- Job: closes the top, ends and rear of a 19-inch patch panel with earthed metal, and comes off to the rear while other units sit directly above and below.
- Datum: x from the centre, y back from the front face, z up from the underside; mm.
- Tray: side walls 434 over their outsides, tops at z 40.9, ending at y 81 in tabs turned in to x ±205, at z 18 to 40. M3 nuts in these tabs at x ±210, z 30 take bought captive screws, whose ferrules need 4.8 holes and 0.4 for their flare.
- Front plate: rear face y 1.5; top flange reaches y 13, underside z 42.15.
- Conductive foam, 3 thick, to be squeezed by about 30 %: on the plate's rear face at z 27.5 to 32.5, and on the tray's shelf, 435 wide with its top at z 14, at y 83.5 to 88.5.
- Jack tops: z 28.
- 24 cables up to 8 across lie on the shelf, in three groups of eight at 16.2 pitch, groups 142.5 apart. Earth terminals on the shelf: at x -71.25, 8.5 wide, up to z 21; at x 71.25, 12 wide up to z 14.8, then 4 wide up to z 18.
- Light grey outside. 20,000 a year.

With units above and below, the only way off is straight back, so the cover is a sliding lid: 0.6 mm galvanised steel, blanked, folded, and powder coated, with the inside and the front face that meets the foam masked to keep its earth contact.

It is 437 mm wide and rests on the tray's walls with its top at z 41.5, 0.65 mm under the plate's flange. The lower front corners of its ends are chamfered by 5 mm to find the tray.

The front edge is folded down to z 29. This beam stiffens the thin sheet, clears the jacks by 1 mm, and stops 2.1 mm from the plate, which squeezes the foam by 30 %. The rear wall has a notch 10 mm wide for each cable and earth terminal, open at the bottom so that the cover slides back over them. Between the notches, feet turn back 2.1 mm above the shelf; their heels, of 2.4 mm inside radius, ride up on the foam instead of scraping it off.

CAD program (CadQuery, mm):

```python
"""Cover."""

import cadquery as cq

BANKS, BANK_PITCH = 3, 142.5
PORTS, PORT_PITCH = 8, 16.2
PLATE_T = 1.5
SHELF_Z = 14
SHELF_CORNER = 1.5
COVER_W, COVER_T, COVER_R, COVER_TOP, COVER_LOW, COVER_REAR = 437, 0.6, 0.6, 41.5, 11.5, 82
BEAM_W, BEAM_Z, COVER_LEAD = 408, 29, 5  # its front edge is folded down as a beam
NOTCH_W, NOTCH_TOP, FOOT_R, FOOT_END = 10, 26, 2.4, 88.5  # a notch for each cable, and a foot between each two
LOCK_X = 210
LOCK_Z = 30
FERRULE_HOLE = 4.8
GASKET_GAP = 2.1


def row(count, pitch):
    return [(i - (count - 1) / 2) * pitch for i in range(count)]


BANK_X, PORT_X = row(BANKS, BANK_PITCH), row(PORTS, PORT_PITCH)
CABLE_X, LUG_X = [bank + x for bank in BANK_X for x in PORT_X], row(BANKS - 1, BANK_PITCH)
LOCK_AT = [(side * LOCK_X, LOCK_Z) for side in (-1, 1)]


def across(y):
    """The x-z sketch plane at depth y; its normal points to the front."""
    return cq.Workplane("XZ", origin=(0, y, 0))


# outside faces of the sheet, and the outside radius of its bends
side, bend = COVER_W / 2, COVER_T + COVER_R
front, foot = PLATE_T + GASKET_GAP, SHELF_Z + GASKET_GAP
start = front + bend

# top and ends
cover = (
    across(COVER_REAR)
    .moveTo(-side, COVER_LOW)
    .lineTo(-side, COVER_TOP - bend)
    .tangentArcPoint((bend, bend))
    .lineTo(side - bend, COVER_TOP)
    .tangentArcPoint((bend, -bend))
    .lineTo(side, COVER_LOW)
    .hLine(-COVER_T)
    .lineTo(side - COVER_T, COVER_TOP - bend)
    .tangentArcPoint((-COVER_R, COVER_R))
    .lineTo(-side + bend, COVER_TOP - COVER_T)
    .tangentArcPoint((-COVER_R, -COVER_R))
    .lineTo(-side + COVER_T, COVER_LOW)
    .close()
    .extrude(COVER_REAR - start)
    .edges("|X").edges("<Z").edges("<Y")
    .chamfer(COVER_LEAD)
)

# corner relief
relief = (
    cq.Workplane("YZ")
    .center(COVER_REAR, COVER_TOP)
    .rect(2 * bend, 2 * (bend + COVER_T / 2))
    .extrude(COVER_W, both=True)
)

# front beam
beam = (
    cq.Workplane("YZ")
    .moveTo(front, BEAM_Z)
    .lineTo(front, COVER_TOP - bend)
    .tangentArcPoint((bend, bend))
    .hLine(bend)
    .vLine(-COVER_T)
    .hLine(-bend)
    .tangentArcPoint((-COVER_R, -COVER_R))
    .lineTo(front + COVER_T, BEAM_Z)
    .close()
    .extrude(BEAM_W / 2, both=True)
)

# rear wall; the round heels of its feet ride up on the gaskets
wall = (
    cq.Workplane("YZ")
    .moveTo(COVER_REAR - 2 * bend, COVER_TOP)
    .hLine(bend)
    .tangentArcPoint((bend, -bend))
    .lineTo(COVER_REAR, foot + COVER_T + FOOT_R)
    .tangentArcPoint((FOOT_R, -FOOT_R))
    .lineTo(FOOT_END, foot + COVER_T)
    .vLine(-COVER_T)
    .lineTo(COVER_REAR + FOOT_R, foot)
    .tangentArcPoint((-FOOT_R - COVER_T, FOOT_R + COVER_T))
    .lineTo(COVER_REAR - COVER_T, COVER_TOP - bend)
    .tangentArcPoint((-COVER_R, COVER_R))
    .hLine(-bend)
    .close()
    .extrude(COVER_W / 2 - bend, both=True)
)

cut_depth = FOOT_END - COVER_REAR + COVER_T
notches = (
    across(FOOT_END)
    .pushPoints([(x, SHELF_Z) for x in CABLE_X + LUG_X])
    .slot2D(2 * (NOTCH_TOP - SHELF_Z), NOTCH_W, 90)
    .extrude(cut_depth)
)
locks = across(FOOT_END).pushPoints(LOCK_AT).circle(FERRULE_HOLE / 2).extrude(cut_depth)

cover = cover.cut(relief).union(beam).union(wall).cut(notches).cut(locks)
cover = cover.edges("|Z").edges(">Y").fillet(SHELF_CORNER)

result = cover
```
